This piece finishes the hollow core that holds a stretched rubber cable sleeve open until a fitter releases it. Measure x from the core's lug end.

- At x = 400.5 mm it continues a coil of polypropylene ribbon, 4.9 x 2.5 mm, 5 mm pitch, 74 mm outside.
- The sleeve widens between x = 403 and 438 mm. From there to 471 mm its cuff needs 94 mm outside diameter.
- An 80 mm cable jacket must enter the wide end, and a 60 mm lug barrel must pass the narrow coil.
- An inner core lines the narrow bore from x = 327 to 399 mm, except for a flat on its +Z side, 21 mm wide and 31.6 mm from the axis. The fitter pulls this inner core out at the wide end first, before the cable goes in.

The fitter pulls by hand at the lug end with 50 N at most, yet the wide end must let go first. We need 20,000 a year.

The hand is at one end and the release must begin at the other, so the ribbon itself becomes the pull cord. It leaves the last wide turn, runs back along the bore and curls just inside the lug end, with about 110 mm to grip.

I wind it from the same polypropylene ribbon as the coil it joins, so the splice can be a butt weld. At 50 N the 12.25 mm² section sees 4.1 MPa.

One narrow turn leads into seven tapering turns. Each grows 10/7 = 1.4 mm in radius, less than the 2.5 mm thickness, so neighbours still meet edge to edge. Then 11.5 wide turns carry the cuff and run about 30 mm beyond it. A 0.4 mm weld bead joins the turns and is thin enough to peel.

In the narrow bore the tail lies 31.7 to 34.2 mm from the axis. That clears the inner core's flat by 0.1 mm and, at the tail's corners, the 34.5 mm bore wall by 0.2 mm. The wide end stays clear for about 85 mm.

The part in build123d (millimetres):

```python
"""Main core."""

from math import radians, sin, tan
from build123d import *

PITCH = 5
RIBBON_W = 4.9
RIBBON_T = 2.5
WELD, WELD_FOOT = 0.4, 0.6  # one unbroken bead of the same plastic welds each turn to the last, and peels at 30 to 40 N
STEPS = 12  # sections along a bend
NARROW_R, WIDE_R = 37, 47  # 66 and 85 clear inside, for ICEA S-94-649 cable: insulation 38.9 to 58.9, jacket with its folded neutrals to 80
LENGTHS, LENGTH_TURNS = 3, 26.5  # the winder holds 6 m of ribbon, so the narrow zone is spliced from lengths, under the rubber
NARROW_TURNS, TAPER_TURNS, WIDE_TURNS, FIRST_TURN = 1, 7, 11.5, 3
COIL_R, WIDE_COIL_R = NARROW_R - RIBBON_T / 2, WIDE_R - RIBBON_T / 2
TAIL_PLAY, TAIL_BEND, TAIL_LEAD, TAIL_SLOPE = 0.3, 9, 40, 15
TAIL_WIDE_RUN, TAIL_NARROW_RUN = 42, 387
TAIL_R = COIL_R - RIBBON_T - TAIL_PLAY
TAB_LEAD, TAB_CURL = 20, 190  # its end curls round the wall just inside the mouth; picked out, it gives the hand 110 to grip
MAIN_START = Rot(X=90 - TAIL_LEAD) * Plane((FIRST_TURN, COIL_R, 0), x_dir=(0, -1, 0), z_dir=(0, 0, 1)).location
*LENGTH_PLACES, LAST_SPLICE = [Pos(X=n * LENGTH_TURNS * PITCH) * Rot(X=360 * n * LENGTH_TURNS) for n in range(LENGTHS + 1)]


def half_turns(turns, first_r, last_r):
    count = round(2 * turns)
    return [("BEND", 180, first_r + (last_r - first_r) * (n + 0.5) / count, PITCH) for n in range(count)]


def main_coil():
    return half_turns(NARROW_TURNS, COIL_R, COIL_R) + half_turns(TAPER_TURNS, COIL_R, WIDE_COIL_R) + half_turns(WIDE_TURNS, WIDE_COIL_R, WIDE_COIL_R)


def main_tail():
    """From the last wide turn back through the bore, to a curl inside the lug end."""
    def inward(by):
        slope = by / sin(radians(TAIL_SLOPE)) - 2 * TAIL_BEND * tan(radians(TAIL_SLOPE / 2))
        knee = ("BEND", TAIL_SLOPE, TAIL_BEND, 0)
        return [("TURN", 90), knee, ("FEED", slope), ("TURN", 180), knee, ("TURN", 90)]

    return [("BEND", TAIL_LEAD, WIDE_COIL_R - TAIL_BEND / sin(radians(TAIL_LEAD)), PITCH), ("TURN", -90), ("BEND", 90, TAIL_BEND, 0),
            ("FEED", TAIL_WIDE_RUN), *inward(WIDE_COIL_R - TAIL_BEND * tan(radians(TAIL_LEAD / 2)) - TAIL_R),
            ("FEED", TAIL_NARROW_RUN), *inward(TAIL_BEND * tan(radians(TAB_LEAD / 2))),
            ("BEND", 90, TAIL_BEND, 0), ("TURN", 90), ("BEND", TAB_LEAD, TAIL_R - TAIL_BEND / sin(radians(TAB_LEAD)), 0), ("BEND", TAB_CURL, TAIL_R, 0)]


def bent(angle, radius, pitch):
    return Pos(radius, pitch * angle / 360) * Rot(Y=angle) * Pos(X=-radius)


def places(at, moves):
    """For each feed and bend, the places that the ribbon's section passes."""
    turned = 0
    for move, amount, *bend in moves:
        if move == "TURN":
            turned += amount
            continue
        steps = [bent(amount * i / STEPS, *bend) for i in range(STEPS + 1)] if bend else [Pos(), Pos(Z=amount)]
        run = [at * Rot(Z=turned) * step * Rot(Z=-turned) for step in steps]
        at = run[-1]
        yield run


def flank(at, side, neighbour):
    """One edge of the ribbon's section, from corner to corner, with its half of the weld's bead, which lies halfway to the neighbouring turn."""
    edge, across = (at * Pos(Y=side * RIBBON_W / 2)).position, Plane(at).x_dir * side
    waist = (at.position + (neighbour or at * Pos(Y=side * PITCH)).position) / 2
    foot = waist - Plane(at).y_dir * side * (PITCH - RIBBON_W) / 2
    levels = [(edge, RIBBON_T), (foot, WELD_FOOT), (waist, WELD)]
    return [middle - across * size / 2 for middle, size in levels] + [middle + across * size / 2 for middle, size in levels[::-1]]


start = LAST_SPLICE * MAIN_START
coil = main_coil()
tail = main_tail()
per_turn = 2

runs, faces, outlines = list(places(start, [*coil, *tail])), [], []
for n, run in enumerate(runs):
    ahead, behind = [runs[k] if 0 <= k < len(coil) and n < len(coil) else [None] * len(run) for k in (n + per_turn, n - per_turn)]
    sections = [flank(at, 1, one) + flank(at, -1, other) for at, one, other in zip(run, ahead, behind)]
    edges = [Edge.make_spline(list(points), parameters=list(range(len(run)))) for points in zip(*sections)]
    welded = {2: ahead[0], 8: behind[0]}  # the beads' waists, where a turn is one with its neighbours
    faces += [Face.make_surface_from_curves(*pair) for side, pair in enumerate(zip(edges, edges[1:] + edges[:1])) if not welded.get(side)]
    outlines += sections
with BuildPart() as part:
    add(Solid(Shell(faces + [Face(Wire.make_polygon(end)) for end in (outlines[0], outlines[-1])])), clean=False)

result = part.part
```
